- What it does: holds the fixed ends of two free cable bows above a table of moving stations. The six lines are tied to it on their way up.
- Datum: the table's top face.
- Foot: a clamp ring on the table, 35 mm high, with a Ø30.1 mm bore and one M6 set screw at 24 mm.
- Moving ends of the bows: one travels level, at 305 mm; the other up and down, between 453 and 528 mm.
- Two flat arms, each 6 mm thick, lie stacked on the top end. One M6 × 25 screw holds both.
- The roof is 740 mm above the table.
- Pull of the bows: at most 10 N sideways, up to 30 times a minute.
- Quantity: 40 a year.

The height is the real choice. At 400 mm the top stands between the two moving ends, 95 mm above one and 53 mm below the lowest point of the other. Neither bow then has to climb far, and both keep well under the roof.

The foot fixes the diameter at 30 mm. That is ample: 10 N at the top bends the 365 mm above the foot by 10 × 365³ / (3 × 69,000 × 39,800) = 0.06 mm, so the bows do not set it swinging.

It is plain 6061 bar, faced at both ends with 0.5 mm chamfers that help it into the foot. The top has an M6 thread 16 mm deep, of which the screw uses 13 mm after passing both arms. There are no cross holes or flats: the lines are tied round the bar, and the arms can be turned to any angle before the screw is tightened. It is anodised.

The part in FreeCAD (millimetres):

```python
"""Cable mast."""

from math import radians, tan

import FreeCAD as App
import Part
from FreeCAD import Vector

PITCH = {3: 0.5, 4: 0.7, 5: 0.8, 6: 1, 8: 1.25, 10: 1.5, 12: 1.75}  # ISO metric coarse
DRILL_POINT = 118
LEAD_IN = 0.5
DOWN = Vector(0, 0, -1)
COLUMN_D = 30
MAST_L = 400


def drill(shape, way, points, d, depth):
    for p in points:
        shape = shape.cut(Part.makeCylinder(d / 2, depth, p, way))
    return shape


def tap(shape, way, points, m, depth):
    """Blind threads, drilled three pitches deeper."""
    core, deep = (m - PITCH[m]) / 2, depth + 3 * PITCH[m]
    shape = drill(shape, way, points, m, depth)
    shape = drill(shape, way, points, 2 * core, deep)
    for p in points:
        shape = shape.cut(Part.makeCone(core, 0, core / tan(radians(DRILL_POINT / 2)), p + way * deep, way))
    return shape


def plain_round(d, length):
    """Starts a turned bar with both ends chamfered."""
    bar = Part.makeCylinder(d / 2, length)
    return bar.makeChamfer(LEAD_IN, [e for e in bar.Edges if isinstance(e.Curve, Part.Circle)])


def make_cable_mast():
    mast = plain_round(COLUMN_D, MAST_L)
    return tap(mast, DOWN, [Vector(0, 0, MAST_L)], 6, 16)


result = make_cable_mast()
Part.show(result)
```
